A toy robot raises both fists, and each fist needs an arm. The arm is a favourite handle for children, so it should bend and not snap.

- It starts on a domed PETG shoulder boss, 5.4 mm across, whose crown has a flat of only 1.1 mm. The middle of that flat is the datum.
- The fist's flat root, about 2.7 mm wide and 3 mm high, is centred 4.2 mm out from the crown and 6.8 mm along the shoulder. It faces back towards the crown.
- Everything is joined by hand with a 3D pen, which adds fresh filament at the seams.
- The same arm fits left and right.
- 10,000 a year.

The line from crown to fist is 8 mm long and leans 58° from the boss's axis. A straight rod along it is the shortest arm. It is drawn in PETG, which yields before it breaks.

The rod is 2 × 2 mm, which fits within the fist's root. With a fist about 5 mm long, a push at its end acts 13 mm from the shoulder and bends the rod at about 50 × 0.99 / 13 = 4 N.

The root is cut at a slant, so that it lies square on the crown. A full slant would be 3.8 mm long and end in a thin heel, so the heel is cut off 0.5 mm behind the datum. The crown's flat is smaller than the root. The seam must therefore be filled well all round, and it is the arm's weak spot. Held by the flat alone, the arm would snap off at about 50 × 0.13 / 13 = 0.5 N, long before the rod bends. So the root is pressed into a dab of hot filament on the crown, which fills the gap under it, and the pen builds the seam up to a collar 4 mm across on the crown and 1 mm up the rod's sides. Its section modulus of 6.3 mm³ is six times the rod's, so the rod bends first even if the seam reaches only a third of the solid's strength. The collar is drawn when the arm is joined on, so the program has only the rod.

The upper edges are rounded and the lower ones bevelled.

CAD program (CadQuery, mm):

```python
"""Raised arm."""

import math
import cadquery as cq

BEAD_GAP = 0.1
ORANGE_ARM = (2, 8)
ORANGE_ARM_LEAN = 58


def polar(radius, angle):
    return (radius * math.cos(math.radians(angle)), radius * math.sin(math.radians(angle)))


def rod(width, length, lean):
    """A straight arm along X, with its root cut so that it leaves the shoulder at this angle.
    It lies on z = 0; the middle of the crown's flat is at (0, 0, width / 2)."""
    arm = (
        cq.Workplane("XY", origin=(-width / 4, 0, 0))
        .box(length + width / 4, width, width, centered=(False, True, False))
        .edges("|X and >Z")
        .fillet(width / 2 - BEAD_GAP)
        .edges("|X and <Z")
        .chamfer(width / 5)
    )
    shoulder = (
        cq.Workplane("XY", origin=(0, 0, -width))
        .polyline([polar(length, -90 - lean), polar(length, 90 - lean), polar(length, 180 - lean)])
        .close()
        .extrude(3 * width)
    ) if False else (
        cq.Workplane("XY", origin=(0, 0, -width))
        .polyline([polar(-length, 90 - lean), polar(length, 90 - lean), polar(length, 180 - lean)])
        .close()
        .extrude(3 * width)
    )
    return arm.cut(shoulder)


# Welded on by a filled collar of fresh filament, 4 across on the crown and 1 up the rod's sides
result = rod(*ORANGE_ARM, ORANGE_ARM_LEAN)
```
